Four of these go into each folding drone, 60,000 a year: each is the axle of an arm that swings 113°, and also the fixed half of the detent that snaps the arm to either end. Heights count up from the face on which the arm turns: the arm's reamed 4.00 mm bore runs from 0 to 14.6, a steel socket below is 3.8 mm deep with flats 3.26 mm apart that face along the arm's mid-travel direction and takes an M2 screw from underneath, and a round plastic seat of 10.5 mm bore, with three crush ribs that reach in to 10.1 mm, ends at 18.3. A greased cam ring, 6.3 to 10.2 mm across, slides on the arm and pushes up with 50 N at the ends of travel and 75 N in the middle; its two opposite lobes, 9.8 mm across and in line with the arm, fall 0.4 mm by 21° from their middle and 1.5 mm more by 51°. A hard landing puts 2.0 N m of bending on the arm.

Axle and fixed cam are one piece, so there is no joint between them to work loose. Metal injection moulding forms the lobes directly in 42CrMo4; the pin is then tapped, hardened and ground.

The shank is ground to 3.96 mm, 0.04 mm under the bore. The landing moment, held at the socket and at the head about 19.5 mm apart, gives roughly 103 N at each. That bends the shank by about 50 MPa at the top of the bore, which is low for this steel.

The head is 10.2 mm across and 1.4 mm thick. Two lobes under it match the ring's and point along mid travel, so crest meets crest there and the arm falls away to either side. Flats 3.2 mm apart key the pin in the socket. The shank thickens to 4.4 mm under the head, and a small flat on the head's edge sinks the gate's scar.

The part in build123d (millimetres):

```python
"""Hinge pin. The face on which the arm turns is at z = 1.6, and x points along mid travel."""

import math
from build123d import *

WALL = 1.4
PIN_DRAFT = 0.6
KNUCKLE_Z = 1.6
SLEEVE_TOP = 16.2
SHOULDER_TOP = 21.3
PIN_D, PIN_PLAY, PIN_Z, PIN_FLATS, PIN_ROOT, PIN_HEAD = 4, 0.04, -2.2, 3.2, 4.4, 1.4  # pin, socket and screw carry the spring's force, steel on steel, so the plastic seat doesn't creep
PIN_SCREW = (2, 6)
PIN_TAP_DEPTH = 5
CAM_D = 10.2
CAM_BORE = 6.3
LOBE_D = 9.8
LOBE_CREST, LOBE_TOP, LOBE_FLANK = 2, (19, 0.4), (30, 1.5)  # degrees that each spans, and its fall
CAM_SEAT_Z, LOBE_H = SHOULDER_TOP - WALL, LOBE_TOP[1] + LOBE_FLANK[1]
SIDES = (1, -1)
CUT = Mode.SUBTRACT


def tan(degrees):
    return math.tan(math.radians(degrees))


def polar(r, degrees, about=(0, 0)):
    return about[0] + r * math.cos(math.radians(degrees)), about[1] + r * math.sin(math.radians(degrees))


def rect(x0, x1, y0, y1):
    return [(x0, y0), (x1, y0), (x1, y1), (x0, y1)]


def block(x0, x1, y0, y1, z0, z1):
    return Solid.make_box(x1 - x0, y1 - y0, z1 - z0, Plane((x0, y0, z0)))


def peg(x, y, z0, z1, d, draft=PIN_DRAFT, at=Plane.XY):
    """A round boss or hole of diameter d at z0, narrowing toward z1."""
    high = abs(z1 - z0)
    base = Plane(at.from_local_coords((x, y, z0)), at.x_dir, at.z_dir * math.copysign(1, z1 - z0))
    return Solid.make_cone(d / 2, d / 2 - high * tan(draft), high, base) if draft else Solid.make_cylinder(d / 2, high, base)


def turned(profile):
    """The profile (r, z) revolved about z."""
    return Solid.revolve(Face(Wire.make_polygon([(r, 0, z) for r, z in profile])), 360, Axis.Z)


def cam_lobes():
    """Two lobes that stand on z = 0; their flanks are screw faces."""
    def slope(z0, wide, span, fall):
        sector = lambda half, z: Wire.make_polygon([(*polar(r, angle), z) for r, angle in ((1, -half), (9, -half), (9, half), (1, half))])
        return Solid.make_loft([sector(wide, z0), sector(wide - span, z0 + fall)], ruled=True)

    shoulder = LOBE_CREST + LOBE_TOP[0]
    ring = turned(rect(CAM_BORE / 2, LOBE_D / 2, 0, LOBE_H))
    lobe = slope(0, shoulder + LOBE_FLANK[0], *LOBE_FLANK).fuse(slope(LOBE_FLANK[1], shoulder, *LOBE_TOP)).intersect(ring)[0]
    return [lobe, lobe.rotate(Axis.Z, 180)]


def beside_flats(z0, z1, grow=0):
    return [block(*sorted((side * (PIN_FLATS / 2 + grow), side * PIN_D)), -PIN_D, PIN_D, z0, z1) for side in SIDES]


finished = True

r, neck, head = (PIN_D - PIN_PLAY) / 2, SLEEVE_TOP + 0.2, CAM_SEAT_Z - PIN_HEAD
shank = [(r, PIN_Z + 0.3), (r, neck)] if finished else [(r + 0.04, PIN_Z + 0.34)]
with BuildPart() as pin:
    add(turned([(0, PIN_Z), (r - 0.3, PIN_Z), *shank, (PIN_ROOT / 2, neck), (PIN_ROOT / 2 + 0.02, head), (CAM_D / 2, head), (CAM_D / 2, CAM_SEAT_Z - 0.3), (CAM_D / 2 - 0.3, CAM_SEAT_Z), (0, CAM_SEAT_Z)]))
    add([lobe.moved(Location((0, 0, head), (180, 0, 0))) for lobe in cam_lobes()])
    add(beside_flats(PIN_Z, KNUCKLE_Z + 0.1), mode=CUT)
    add(block(-CAM_D, CAM_D, CAM_D / 2 - 0.4, CAM_D, head, CAM_SEAT_Z), mode=CUT)  # a flat sinks the gate's scar
    if finished:
        add(peg(0, 0, PIN_Z, PIN_Z + PIN_TAP_DEPTH + 1, PIN_SCREW[0], 0), mode=CUT)

result = pin.part
```
